Customers pull servos about by their leads. This part guides the lead through the case and must stop a 20 N tug from reaching the solder joints. Heights in mm from the wires' centre line.

- Lead: three PVC wires, Ø1 each, side by side.
- Opening in the end wall: 4 wide, from −1.05 to 1.05, wall 1 thick. The case splits at the opening, so the part is laid in and then closed over.
- Behind the wall: room 5.9 wide up to 2.5. Below −0.8 it narrows to 5.2, with the floor at −1.6. The circuit board starts 2 behind the wall.
- The lead is bent sharply where it leaves the case.
- Some grease and fuel-stained hands.
- Make 30,000 a year.

The lead needs a soft exit and a firm anchor. Nitrile rubber gives the first and resists grease, and moulding gives the flange that makes the second.

The part is bonded to the lead along its whole 5.3 mm. The passage is a 3 x 1 mm slot, which round wires fill only at its two rounded ends. Those alone give π x 5.3 = 17 mm² of bond, so a 20 N tug means at most 1.2 MPa of shear. The middle wire is held by the glue that runs in along its neighbours and the slot's flat sides.

That pull ends at a 1.2 mm thick flange behind the wall. It is 5.8 mm wide and overlaps the opening by 0.9 mm on each side and about 1 mm above. A narrower tongue, 4.8 mm wide, reaches down into the narrow part of the room and gives 0.5 mm of overlap below, so the flange holds on all four sides.

But rubber gives. Round the edge of the opening the flange carries 20 N on 12.2 x 1.2 = 15 mm², or 1.4 MPa of shear. With a shear modulus of about 2 MPa (nitrile of 70 Shore A) and 0.5 mm of rubber between wires and edge, the lead slides out by about 0.35 mm. Wires soldered taut would take the tug before the flange does, so they get 0.5 mm of slack between the flange and their solder joints. They are soldered outside the case, in a jig that holds the flange 1.3 mm from the board's edge. In the case that gap is 2 − 1.2 = 0.8 mm, so the wires bow up into the notch in the board. At 20 N, 0.5 − 0.35 = 0.15 mm of slack is left. That is little, and rubber varies, so first samples must be pulled at 20 N.

The neck is 2.4 mm high in a 2.1 mm opening, so closing the case squeezes it onto the wires. Outside, a 5.2 x 2.4 mm sleeve runs on for 3.1 mm, with a rounded end, to ease the bend.

The part in CadQuery (millimetres):

```python
"""Lead relief. Sleeve that is bonded to the lead with cyanoacrylate over its whole length, so that a tug ends at its flange; x = 0 is the case's end face."""

import cadquery as cq

FLOOR = 0.8
FIT = 0.05  # play under the tongue
SCREW_HEAD_H = 0.8
CASE_WALL = 1
WIRE_D, Z_LEAD = 1, 2.4
RELIEF_W, RELIEF_H, RELIEF_OUT, RELIEF_R, RELIEF_EDGE_R = 5.2, 2.4, 3.1, 0.4, 0.3
RELIEF_NECK_W, RELIEF_FLANGE, RELIEF_FLANGE_W, RELIEF_TONGUE_W = 4, 1.2, 5.8, 4.8
Z_FLANGE, Z_FLANGE_TOP = SCREW_HEAD_H + FLOOR, 4.5  # the flange stands behind the wall on all four sides of the notch

inner = -CASE_WALL - RELIEF_FLANGE  # the wires are soldered with 0.5 of slack behind this face, as the rubber gives

relief = (
    cq.Workplane("YZ")
    .box(RELIEF_W, RELIEF_H, RELIEF_OUT, centered=(True, True, False))
    .edges("|X")
    .fillet(RELIEF_R)
    .faces(">X")
    .edges()
    .fillet(RELIEF_EDGE_R)
)
neck = cq.Workplane("YZ").rect(RELIEF_NECK_W, RELIEF_H).extrude(-CASE_WALL)
flange = (
    cq.Workplane("YZ", origin=(inner, 0, Z_FLANGE - Z_LEAD))
    .box(RELIEF_FLANGE_W, Z_FLANGE_TOP - Z_FLANGE, RELIEF_FLANGE, centered=(True, False, False))
    .edges("|X")
    .fillet(RELIEF_EDGE_R)
)
tongue = (
    cq.Workplane("YZ", origin=(inner, 0, FLOOR + FIT - Z_LEAD))
    .box(RELIEF_TONGUE_W, Z_FLANGE_TOP - FLOOR - FIT, RELIEF_FLANGE, centered=(True, False, False))
    .edges("|X")
    .fillet(RELIEF_EDGE_R)
)
lead = cq.Workplane("YZ", origin=(inner, 0, 0)).slot2D(3 * WIRE_D, WIRE_D).extrude(RELIEF_OUT - inner)

result = relief.union(neck).union(flange.union(tongue)).cut(lead)
```
